- First reduction wheel in a small servo: 3.2 : 1 from the motor, at 8,100 rpm.
- Driven by a brass pinion: 10 teeth, module 0.3, 20 degrees, profile shift +0.4, tip 3.8 mm, 6.36 mm from this wheel's axis.
- Carried by a steel gear shaft. Its seat is 5.525 mm across and 1.5 mm long, with 18 low ridges; a 6.5 mm shoulder lies above it, and the wheel comes on from below.
- With z = 0 at the case under the shaft, the seat runs from z 0.8 to 2.3 mm. Another wheel turns below z 0.5, and one above z 3.1.
- A 4.2 mm pinion turns at the same level, 7.99 mm from the axis.
- Torque at motor stall: 26 N mm. Light grease.
- 3,000 a year.

The load is small: 26 / 4.8 = 5.4 N at the teeth. Speed and wear decide. Against a brass pinion I want an unlike, harder metal, so the wheel is stainless steel 303, turned from bar and hobbed.

The ratio gives 32 teeth. The centre distance needs a total profile shift of +0.2, and the pinion has +0.4, so the wheel gets −0.2. Its tip is 10.05 mm, which leaves 0.09 mm to the pinion's root and 0.87 mm to the neighbouring pinion.

The face is 1.5 mm wide, the full length of the seat, and keeps 0.3 mm from the wheel below. The bore is 5.5 mm, so the ridges bite by 0.025 mm on the diameter and carry the torque without a key. A 0.2 mm chamfer on the upper side leads the seat in. The disc is otherwise plain.

The part in CadQuery (millimetres):

```python
"""Wheel 1. Origin: on its axis, at its underside, which lies at z 0.8 in the brief."""

import math
import cadquery as cq

PRESSURE_ANGLE, BACKLASH = 20, 0.01  # backlash: off each gear's tooth thickness
MODULE, TEETH, SHIFT, TIP = 0.3, 32, -0.2, 10.05
FACE, BORE = 1.5, 5.5
WHEEL_LEAD_IN = 0.2


def involute(angle):
    return math.tan(angle) - angle


def polar(radius, degrees):
    return radius * math.cos(math.radians(degrees)), radius * math.sin(math.radians(degrees))


def tooth_outline():
    """Involute teeth, one of them on +X."""
    angle, pitch = math.radians(PRESSURE_ANGLE), MODULE * TEETH / 2
    base, root, tip = pitch * math.cos(angle), pitch + (SHIFT - 1.25) * MODULE, TIP / 2
    thickness = MODULE * (math.pi / 2 + 2 * SHIFT * math.tan(angle)) - BACKLASH

    def half(radius):
        return math.degrees(thickness / (2 * pitch) + involute(angle) - involute(math.acos(min(base / radius, 1))))

    radii, step = [root + (tip - root) * k / 5 for k in range(6)], 360 / TEETH
    outline = cq.Workplane("XY").moveTo(*polar(root, -half(root)))
    for k in range(TEETH):
        mid = k * step
        outline = (
            outline.spline([polar(r, mid - half(r)) for r in radii[1:]], includeCurrent=True)
            .threePointArc(polar(tip, mid), polar(tip, mid + half(tip)))
            .spline([polar(r, mid + half(r)) for r in radii[-2::-1]], includeCurrent=True)
            .threePointArc(polar(root, mid + step / 2), polar(root, mid + step - half(root)))
        )
    return outline.close()


result = (
    tooth_outline()
    .extrude(FACE)
    .faces(">Z")
    .workplane(origin=(0, 0, 0))
    .hole(BORE)
    .faces(">Z")
    .edges(cq.selectors.RadiusNthSelector(0))
    .chamfer(WHEEL_LEAD_IN)
)
```
